A robot's gripper is turned by a motor standing on the tool plate. This piece takes the motor's torque down to the gripper's gear.

Heights from the plate's top face, in mm.

- Gear: module 2, 62 teeth, 20 degrees, aluminium, between −20 and −9; centre distance 80.
- Bearing: 17 × 35 × 10, from −3 to 7; inner ring 24 outside. This piece goes up through it from below.
- Motor shaft: 10 diameter with a flat 1 deep, hanging from 78 down to 53, with a 3 mm cross hole at 62, square through the flat. The motor's pilot ends at 75.
- Room: 44 diameter round the teeth, 31 above the bearing. Small side openings at 62 give access to a pin.
- Torque: 8.7 N m peak, both ways, 12 rpm.
- It must come out without removing the motor. Grease, some dust.
- Three a year.

The centre distance fixes the teeth: 80 mm at module 2 is 80 in all, so 18 here. Peak torque puts 8.7 / 0.018 = 480 N on them, which is modest. Wear counts more, since each tooth meets the gear 3.4 times a turn. So it is 42CrMo4, turned and hobbed in one piece, then blackened.

The shaft reaches from the teeth, below the bearing, to the motor above it, 94 mm in all. A 22 mm collar stops against the bearing's inner ring, and a 16.98 mm journal sits in it. Above that the shaft is 16.6 mm, so it slides up through the bearing freely. The journal slides too: the bearing's bore is 16.992 to 17.000 mm, which leaves 0.012 to 0.020 mm of play. A journal of 17.00 mm could be 0.008 mm tight, and with the motor in place nothing can push it out from above.

The top has a 10.1 mm bore, 26 mm deep, for the motor's shaft. A 3 mm cross pin carries the torque. The bore holds it 5 mm from the axis on both sides: 8.7 / 0.010 = 870 N at each side, or 123 MPa in shear. At the shaft's flat 1.05 mm of the pin stands free and bends: with a section modulus of 2.65 mm³, 870 × 1.05 / 2.65 = 345 MPa. That comes both ways, and is more than a soft pin bears for long, so the pin must be a hardened one. Its hole is reamed 0.02 mm under size, so the pin stays in until it is driven out.

The model, in CadQuery:

```python
"""Roll pinion."""

import math
import cadquery as cq

BEARINGS = {"6003": (17, 24, 35, 10)}
SLIP = 0.02  # off a journal that slides in and out of its bearing by hand
DOWEL_FIT = 0.02  # a dowel's hole is reamed so much under where it is pressed in, and so much over where it slides
PILOT = 3
SHAFT_D = 10
ROLL_MODULE = 2
PINION_TEETH = 18
GEAR_T = 11
GEAR_Z = -20
TOWER_H = 78
PINION_BEARING = "6003"
CROSS_PIN = (3, 16)
CROSS_PIN_Z = 62
EDGE = 0.5


def polar(r, angle):
    return r * math.cos(math.radians(angle)), r * math.sin(math.radians(angle))


def involute(plane, module, teeth, backlash=0.15, pressure_angle=20):
    """A spur gear's outline, with a tooth on +x."""
    pitch_r, pressure = module * teeth / 2, math.radians(pressure_angle)
    root_r, tip_r = module * (teeth - 2.5) / 2, module * (teeth + 2) / 2
    base_r, thickness = pitch_r * math.cos(pressure), module * math.pi / 2 - backlash

    def half(r):
        angle = math.acos(min(1, base_r / r))
        return math.degrees(thickness / (2 * pitch_r) + math.tan(pressure) - pressure - math.tan(angle) + angle)

    radii = [base_r + (tip_r - base_r) * f for f in (0, 0.15, 0.4, 0.7, 1)]
    foot = half(base_r)
    outline = plane.moveTo(*polar(root_r, -foot))
    for k in range(teeth):
        mid = 360 * k / teeth
        outline = (
            outline.lineTo(*polar(base_r, mid - foot))
            .spline([polar(r, mid - half(r)) for r in radii[1:]], includeCurrent=True)
            .threePointArc(polar(tip_r, mid), polar(tip_r, mid + half(tip_r)))
            .spline([polar(r, mid + half(r)) for r in radii[-2::-1]], includeCurrent=True)
            .lineTo(*polar(root_r, mid + foot))
            .threePointArc(polar(root_r, mid + 180 / teeth), polar(root_r, mid + 360 / teeth - foot))
        )
    return outline.close()


d, inner, _, width = BEARINGS[PINION_BEARING]
top = TOWER_H - PILOT - 1
shoulder_r = (inner - 2) / 2
journal_r = (d - SLIP) / 2
shaft_r = (d - 0.4) / 2
bore_r = (SHAFT_D + 0.1) / 2

shaft = (
    cq.Workplane("XZ")
    .polyline([
        (0, GEAR_Z),
        (shoulder_r - EDGE, GEAR_Z),
        (shoulder_r, GEAR_Z + EDGE),
        (shoulder_r, -PILOT - EDGE),
        (shoulder_r - EDGE, -PILOT),
        (journal_r, -PILOT),
        (journal_r, width - PILOT),
        (shaft_r, width - PILOT),
        (shaft_r, top - EDGE),
        (shaft_r - EDGE, top),
        (bore_r + EDGE, top),
        (bore_r, top - EDGE),
        (bore_r, top - 26),
        (0, top - 26),
    ])
    .close()
    .revolve(360, (0, 0), (0, 1))
)

gear = involute(cq.Workplane("XY", origin=(0, 0, GEAR_Z)), ROLL_MODULE, PINION_TEETH).extrude(GEAR_T)

cross_hole = (
    cq.Workplane("YZ", origin=(0, 0, CROSS_PIN_Z))
    .circle((CROSS_PIN[0] - DOWEL_FIT) / 2)
    .extrude(d / 2, both=True)
)

result = shaft.union(gear).cut(cross_hole)
```
